- The upper shelf of a robot-carried inspection head: it steadies a water bottle and holds the cable sockets. Datum: X from the back plate's face, Y from the tool axis.
- Back plate: three M4 screws at Y −60, 50 and 160.
- Plastic shells round it take M4 screws at X 38 and 122 on both sides, and at Y −48 and −4 in front. They leave room from Y −89 to 191.5 (at X 38, closing by 0.012 mm per mm forward) and up to X 166.
- Bottle: a 43 mm square shoulder at (130, 52) that must not turn with its cap.
- Power socket at (102, 140): opening 65 × 35 mm, M4 screws 83 × 32 mm apart.
- Three M12×1 sockets at (50, 106), (52, 56) and (52, 80).
- A hose comes down at (22, 12).
- Light: the robot swings it. 1,500 a year.

Nine screws enter this shelf through its edges, and that sets the thickness: 8 mm leaves 2 mm of metal above and below an M4 thread. It also gives the M12×1 sockets eight turns.

6061 plate is light and taps well. The outline and all windows are laser cut; holes in the face and the edges are drilled and tapped in a jig.

The bottle stands in a square window of 43.4 mm. Its body below is 56 mm wide, so the shelf is lowered over the shoulder. With 0.2 mm on each side it slips on easily, yet the shoulder cannot turn when someone twists the cap.

The far edge slants by the same 0.012 mm per mm as the shell, so the shell bears on it over most of its length. The front corners are rounded, 22 and 14 mm.

A window of 134 × 82 mm passes the hose and takes out 0.24 kg, which the robot would otherwise swing about.

The part in FreeCAD (millimetres):

```python
"""Upper deck. X counts from the tool flange's face, 6 mm behind the back plate's face: take 6 off for the brief's X. Y counts from the tool axis, Z from the deck's underside."""

import math
import FreeCAD as App
import Part
from FreeCAD import Vector

PITCH = {3: 0.5, 4: 0.7, 5: 0.8, 6: 1, 8: 1.25, 10: 1.5, 12: 1.75, 16: 2, 20: 2.5}
FINE = 1

UP, LEFT, RIGHT, FRONT, BACK = Vector(0, 0, 1), Vector(0, 1, 0), Vector(0, -1, 0), Vector(1, 0, 0), Vector(-1, 0, 0)


def grid(xs, ys):
    return [(x, y) for x in xs for y in ys]


def oblong(x0, x1, y0, y1, radius, height):
    """A block with rounded upright edges."""
    box = Part.makeBox(x1 - x0, y1 - y0, height, Vector(x0, y0, 0))
    return box.makeFillet(radius, [e for e in box.Edges if e.BoundBox.ZLength > height / 2])


def tapped(points, side, m, depth, pitch=0):
    """Tapped holes that go in from the points on a side, each with its core drilled deeper than the thread."""
    pitch = pitch or PITCH[m]
    core, deep = (m - pitch) / 2, 2.5 * pitch
    tip = core * math.tan(math.radians(20))
    inward = side * -1
    tools = []
    for x, y, z in points:
        top = Vector(x, y, z)
        thread = Part.makeCylinder(m / 2, depth, top, inward)
        drill = Part.makeCylinder(core, deep, top + inward * depth, inward)
        point = Part.makeCone(core, 0, tip, top + inward * (depth + deep), inward)
        tools.append(thread.multiFuse([drill, point]))
    return tools


HEAD_BACK = -2
HEAD_PLATE = 8
HEAD_DRAFT = 2.4
DECK_FRONT, DECK_SIDE, DECK_FAR = 172, -89, 191.5
PLATE_FACE = HEAD_BACK + HEAD_PLATE
TANK_AT = (136, 52)
HOOD_PLUG_AT = (108, 140)
CAMERA_PLUG_AT = (56, 106)
SENSOR_PLUGS = grid((58,), (56, 80))
HEAD_SOCKET_HOLES = grid((-41.5, 41.5), (-16, 16))  # heavy-duty housing size 10B: holes 83 x 32, cut-out 65 x 35
TANK_COLLAR = 21.5
DECK_SCREWS = (-60, 50, 160)
SIDE_SCREWS_X = (44, 128)
SHELL_FRONT_SCREWS = (-48, -4)
HOOD_PLUG_SCREWS = [(HOOD_PLUG_AT[0] + x, HOOD_PLUG_AT[1] + y) for x, y in HEAD_SOCKET_HOLES]


def far_edge(far, x):
    """The deck's far edge follows the shell's draft."""
    return far - (x - SIDE_SCREWS_X[0]) * HEAD_DRAFT / 200


corners = [
    Vector(PLATE_FACE, DECK_SIDE, 0),
    Vector(DECK_FRONT, DECK_SIDE, 0),
    Vector(DECK_FRONT, far_edge(DECK_FAR, DECK_FRONT), 0),
    Vector(PLATE_FACE, far_edge(DECK_FAR, PLATE_FACE), 0),
]
blank = Part.Face(Part.makePolygon(corners + corners[:1])).extrude(Vector(0, 0, HEAD_PLATE))
for corner, radius in ((corners[1], 22), (corners[2], 14)):
    middle = corner + Vector(0, 0, HEAD_PLATE / 2)
    blank = blank.makeFillet(radius, [e for e in blank.Edges if e.CenterOfMass.distanceToPoint(middle) < 0.01])

windows = [oblong(22, 156, -64, 18, 8, HEAD_PLATE)]
for (x, y), a, b, r in (
    (HOOD_PLUG_AT, 32.5, 17.5, 4),
    (TANK_AT, TANK_COLLAR + 0.2, TANK_COLLAR + 0.2, 8),
):
    windows.append(oblong(x - a, x + a, y - b, y + b, r, HEAD_PLATE))

holes = [
    # socket screws
    *tapped([(x, y, HEAD_PLATE) for x, y in HOOD_PLUG_SCREWS], UP, 4, 10),
    # sockets
    *tapped([(x, y, HEAD_PLATE) for x, y in [CAMERA_PLUG_AT, *SENSOR_PLUGS]], UP, 12, 12, FINE),
    # back plate screws
    *tapped([(PLATE_FACE, y, 4) for y in DECK_SCREWS], BACK, 4, 11),
    # shell screws, far side
    *tapped([(x, DECK_FAR + 0.5, 4) for x in SIDE_SCREWS_X], LEFT, 4, 12.5),
    # cover screws
    *tapped([(DECK_FRONT, y, 4) for y in SHELL_FRONT_SCREWS], FRONT, 4, 11),
    # shell screws, near side
    *tapped([(x, DECK_SIDE, 4) for x in SIDE_SCREWS_X], RIGHT, 4, 11),
]

result = blank.cut(windows).cut(holes)
Part.show(result)
```
